- A spotlight's head turns about a fixed vertical stem. This part keeps the head from falling off and lets the wires through.
- Datum: the lower end face of the stem's journal, 8.9 mm across. The stem has an M6 x 0.5 thread from 1.5 to 8.8 mm above the datum, and a 6.4 mm counterbore below that.
- The turning cap has a 9 mm bore, chamfered to 9.4 mm, and its end is level with the datum. It must hang on this part and rub on it.
- A spring pushes up on the part's underside with 190 N, through a washer 10 mm across with a 5.3 mm bore. The same force pulls the cap down; a tug on the lamp adds 50 N.
- Room: an 11.25 mm bore, and 3 mm below the datum.
- A 4 mm sleeve with the wires passes through and turns.
- Greased, indoors; 80,000 a year.

The part is a hollow screw with a flange. The flange, 10.8 mm across and 0.8 mm thick, passes the 11.25 mm bore and overlaps the cap's chamfered edge by 0.7 mm all round. With 240 N on that ring the pressure is about 11 MPa, fair for a greased face. It tightens against the journal's end, so the cap's friction comes from the spring and not from the screw's torque. The cap rubs on the flange whenever the lamp is aimed and could unscrew it, so the thread is set in thread locker, free of grease.

The 9 mm hexagon fits within the flange, for a box spanner. The head is 2.4 mm high in all.

A 4.2 mm bore clears the sleeve, and a 0.6 mm chamfer at its mouth leads the sleeve in. The fine thread leaves 0.6 mm of wall round the bore; a coarse M6 would leave half that.

At 80,000 a year, cold heading beats turning from round bar and milling the hexagon; 9 mm hexagon bar, 10.4 mm across its corners, is too small for the flange. Low-carbon heading steel is headed, thread-rolled while still solid, and then drilled, so rolling can't crush the wall. It is zinc plated.

CAD program (CadQuery, mm):

```python
"""Retainer. Hollow screw for a box spanner: tight against the journal's end, it carries the swivel cap on its flange. Its mouth leads the sleeve in."""

import math

import cadquery as cq

RETAINER_D, RETAINER_P = 6, 0.5  # DIN 13 fine thread M6
LEAD_IN = 0.6
STEM_BORE = 4.2
FLANGE_D, FLANGE_T, RETAINER_AF, RETAINER_HEAD_H, RETAINER_L = 10.8, 0.8, 9, 2.4, 8
RETAINER_BLANK = RETAINER_D - 0.65 * RETAINER_P

retainer = (
    cq.Workplane("XY")
    .polygon(6, RETAINER_AF / math.cos(math.radians(30)))
    .extrude(-RETAINER_HEAD_H)
    .faces(">Z").workplane()
    .circle(FLANGE_D / 2)
    .extrude(-FLANGE_T)
    .faces(">Z").workplane()
    .circle(RETAINER_BLANK / 2)
    .extrude(RETAINER_P)
    .faces(">Z").workplane()
    .circle(RETAINER_D / 2)
    .extrude(RETAINER_L - RETAINER_P)
    .faces(">Z").edges()
    .chamfer(LEAD_IN)
    .faces(">Z").workplane()
    .hole(STEM_BORE)
    .faces("<Z").edges("%CIRCLE")
    .chamfer(LEAD_IN)
)

result = retainer
```
